Four of these contacts sit on each battery module and receive the 6 mm pins of the module above, two for the 50 A string current and two for earth, which makes 400,000 a year. Heights are from the plastic seat that takes the contact's shoulder: a 10.94 mm bore below it grips over 5 mm and then opens to 11.35 mm, and an M5 cable lug is screwed on 12 mm down; above it an insulating sleeve, 12.4 mm outside and at least 8.8 mm inside, stands on the contact at 2 mm and has a lip at 20.5 mm. The power pins' metal ends at 12 mm and their plastic tips at 8.5 mm, the earth pins end at 9 mm, and power should wipe about 7 mm with no screw or latch to press the contacts together.

Nothing clamps the pin, so the socket must be its own spring. That decides the material: beryllium copper, which conducts and springs, turned from bar, slit and silver plated.

Two crossed slits, 0.6 mm wide and 11.5 mm deep, make four fingers. Their mouth is bored 5.8 mm and springs open 0.2 mm on the 6 mm pin. Behind a 1.5 mm lip the bore widens to 6.5 mm, so the fingers touch only at their ends and are thin enough to flex.

That costs section. The fingers have about 10.9 mm² together and carry 50 / 10.9 = 4.6 A/mm² over 10 mm of length. Their warming is to be tested.

The socket ends at 20 mm, 0.5 mm under the sleeve's lip, and the wide bore runs down to 8 mm, below the deepest pin tip. A 12 mm head takes the push and carries the sleeve. The 11 mm shank is knurled to hold in its bore, and its end bears the lug on about 63 mm² round an M5 thread.

The part in OpenSCAD (millimetres):

```openscad
// Power socket.

$fn = 96;

sunk = 7.5;
head_d = 12;
head_l = 2;
shank_d = 11;
shank_l = 12;
thread_l = 8.5;
tap_drill = 4.2;
tap_drill_l = 12;
socket_l = 12.5;
socket_mouth = 5.8;
socket_lip = 1.5;
socket_relief = 6.5;
finger_d = 7.6;
finger_l = 11.5;
slit = 0.6;
lead_in = 0.5;
eps = 0.01;

top = sunk + socket_l;
root = top - finger_l;
lip = top - socket_lip;

// Revolves (diameter, z) points about Z.
module turned(profile) {
    rotate_extrude()
        polygon([for (p = profile) [p[0] / 2, p[1]]]);
}

// The shank below its shoulder at z = 0, and the hole for its screw.
power_tail = [
    [0, tap_drill_l - shank_l],
    [tap_drill, tap_drill_l - shank_l - 0.3 * tap_drill],
    [tap_drill, thread_l - shank_l],
    [5, thread_l - shank_l],
    [5, -shank_l],
    [shank_d - 0.6, -shank_l],
    [shank_d, 0.3 - shank_l],
    [shank_d, 0]
];

module body() {
    turned(concat(power_tail, [
        [head_d, 0],
        [head_d, head_l],
        [finger_d, head_l],
        [finger_d, top],
        [socket_mouth + 2 * lead_in, top],
        [socket_mouth, top - lead_in],
        [socket_mouth, lip],
        [socket_relief, lip],
        [socket_relief, root - 0.5],
        [socket_mouth, root - 0.5],
        [socket_mouth, root - 1],
        [0, root - 1 - 0.3 * socket_mouth]
    ]));
}

difference() {
    body();
    // four fingers, 0.2 closer than the pin: 11 N and 370 MPa each
    translate([0, 0, root])
        linear_extrude(finger_l + eps) {
            square([2 * head_d, slit], center = true);
            square([slit, 2 * head_d], center = true);
        }
}
```
